Oil at 200 bar, and 250 at worst, pushes this piston away from the rod's side of a counterbalance cylinder. The other side is vented air.

The barrel is honed to 63 mm. Take the rod's shoulder as datum, positive toward the gland. The rod ends in an M24 × 2 thread from −30 to 0, of which the last 5 mm are relieved. Its shoulder is 29 mm across; a cone then widens it to 32 mm at +4. An O-ring of 3 mm section sits in the rod from +7 to +11 and needs a smooth bore round it, with a lead-in.

At the furthest overrun the honed bore ends at +11, and a cone opens from there to the barrel's end at +15; at the other end of the stroke the barrel's floor is at −78. The stroke is 260 mm, and the cylinder hangs on pins, so some side load is certain. The joint is tightened to 220 N m with a face spanner. We build 1,200 cylinders a year, one piston in each.

The annulus between 63 and 32 mm is 2,313 mm², so 250 bar loads the thread with 58 kN. 25 mm of M24 engaged offers about π × 24 × 25 × 0.5 = 940 mm² in shear, hence 62 MPa. The 220 N m load it beforehand with about 63 kN, at a friction of 0.12; were both to add in full, 121 kN would make 129 MPa. Ductile iron bears that, and turns cleanly into grooves.

The body is 62.5 mm across, so iron never touches the honed barrel. Two guide rings in 9.7 mm grooves carry the side load, about 22 mm apart, with the pressure seal between them in an 8 mm groove. The front ring ends at +7.7, inside the honed bore even at overrun.

A skirt reaches 18 mm over the rod. Its 32.1 mm bore gives the O-ring a sealing surface, and the mouth opens in a cone so the ring isn't cut. Behind, the thread runs the full 40 mm.

Two 6 mm holes in the rear face take the spanner. Thread, skirt and grooves are cut in one chucking, which keeps them concentric.

The model, in build123d:

```python
"""Piston."""

import math
from typing import NamedTuple
from build123d import *

def under(z, x=0, y=0):
    return Plane((x, y, z), x_dir=(1, 0, 0), z_dir=(0, 0, -1))


def polar(radius, angle):
    return radius * math.cos(math.radians(angle)), radius * math.sin(math.radians(angle))


def on(plane, x=0, y=0, z=0, turn=0, flip=False):
    """A plane shifted within another, turned about its normal, and perhaps turned over."""
    c, s = polar(1, turn)
    return Plane(plane.from_local_coords((x, y, z)), x_dir=plane.x_dir * c + plane.y_dir * s, z_dir=plane.z_dir * (-1 if flip else 1))


def side_of(plane):
    """The plane through another's x and its normal."""
    return Plane(plane.origin, x_dir=plane.x_dir, z_dir=-plane.y_dir)


def ring(radius, count, start=0):
    return tuple(polar(radius, start + 360 * k / count) for k in range(count))


LEAD = 0.8  # lead-in of seats and spigots
MOUTH = 0.3  # countersink of tapped and reamed holes
PLAY = 0.05
POINT = 0.3  # height of a drill's point, in diameters


class Holes(NamedTuple):
    """Like holes in one face. With a pitch they are tapped; spot = (d, height) clears the metal above the face."""
    plane: Plane
    points: tuple
    d: float
    depth: float
    pitch: float = 0
    spot: tuple = ()
    reamed: bool = False

    @property
    def core(self):
        return round(self.d - self.pitch + 0.01, 1) if self.pitch else self.d - (0.2 if self.d < 13 else 0.5) * self.reamed

    @property
    def drilled(self):
        return self.depth + 3 * self.pitch + (2 if self.d < 13 else 0.1) * self.reamed

    def places(self, lift=0):
        return [on(self.plane, x, y, lift) for x, y in self.points]


BORE_R = 31.5
ROD_R = 16
ROD_THREAD = 24
PISTON_LENGTH = 40
PISTON_SKIRT = 18
SEAL_LEAD, SEAL_RAMP = 1.5, 4


def outline(corners):
    """A polygon; a third number rounds that corner."""
    points = [c[:2] for c in corners]
    if sum(a[0] * b[1] - b[0] * a[1] for a, b in zip(points, points[1:] + points[:1])) < 0:
        points.reverse()
    with BuildSketch() as s:
        Polygon(*points, align=None)
        for x, y, radius in (c for c in corners if len(c) == 3):
            fillet(s.vertices().sort_by_distance((x, y, 0))[0], radius)
    return s.sketch


def turned(profile, plane=Plane.XY, mode=Mode.ADD):
    """Revolves (radius, height) corners about a plane's normal."""
    revolve(side_of(plane) * outline(profile), Axis(plane.origin, plane.z_dir), mode=mode)


def band(inner, outer, low, high):
    return [(inner, low), (outer, low), (outer, high), (inner, high)]


def boss(radius, plane, low, high, mode=Mode.ADD):
    turned(band(0, radius, low, high), plane, mode)


def drill(*patterns):
    tools = []
    for h in patterns:
        r, core = h.d / 2, h.core / 2
        lead = MOUTH if h.pitch or h.reamed else 0
        wall = [(r + lead, 0), (r, -lead), (r, -h.depth), (core, -h.depth)] if lead else [(r, 0)]
        mouth = [(0, h.spot[1]), (h.spot[0] / 2, h.spot[1]), (h.spot[0] / 2, 0)] if h.spot else [(0, 0)]
        with BuildPart() as tool:
            turned([*mouth, *wall, (core, -h.drilled), (0, -h.drilled - POINT * h.core)])
        tools += [p.location * tool.part for p in h.places()]
    add(tools, mode=Mode.SUBTRACT, clean=False)


def stepped(*steps, inside=False):
    """A wall of (radius, from, to) steps, with a lead-in at both ends."""
    lead = LEAD if inside else -LEAD
    corners = [(r, z) for r, *ends in steps for z in ends]
    (r0, z0), (r1, z1) = corners[0], corners[-1]
    return [(r0 + lead, z0), (r0, z0 + LEAD), *corners[1:-1], (r1, z1 - LEAD), (r1 + lead, z1)]


def bored(*steps):
    return stepped(*steps, inside=True)


class Round(NamedTuple):
    outside: list
    inside: list = ()

    @property
    def profile(self):
        return [*self.outside, *reversed(self.inside or [(0, self.outside[0][1]), (0, self.outside[-1][1])])]


GUIDE = 1.5  # section of the guide rings
PISTON = Round(stepped((BORE_R - 0.25, -PISTON_LENGTH, PISTON_SKIRT)),
               [*bored((ROD_THREAD / 2, -PISTON_LENGTH, 0), (ROD_R + PLAY, 0, PISTON_SKIRT))[:-2], (ROD_R + PLAY, PISTON_SKIRT - SEAL_RAMP), (ROD_R + SEAL_LEAD, PISTON_SKIRT)])
PISTON_GROOVE, PISTON_GUIDES = (BORE_R - 5, -17, -9), ((BORE_R - GUIDE, -34, -24.3), (BORE_R - GUIDE, -2, 7.7))
PISTON_HOLES = Holes(under(-PISTON_LENGTH), ring(20, 2), 6, 7)  # for a face spanner: 220 N m keep the shoulder shut
blank = PISTON
grooves = [PISTON_GROOVE, *PISTON_GUIDES]
holes = [PISTON_HOLES]
inner_grooves = ()

with BuildPart() as p:
    turned(blank.profile)
    for radius, low, high in grooves:
        turned(band(radius, radius + 5.5, low, high), mode=Mode.SUBTRACT)
    for radius, low, high in inner_grooves:
        boss(radius, Plane.XY, low, high, Mode.SUBTRACT)
    if holes:
        drill(*holes)

result = p.part
```
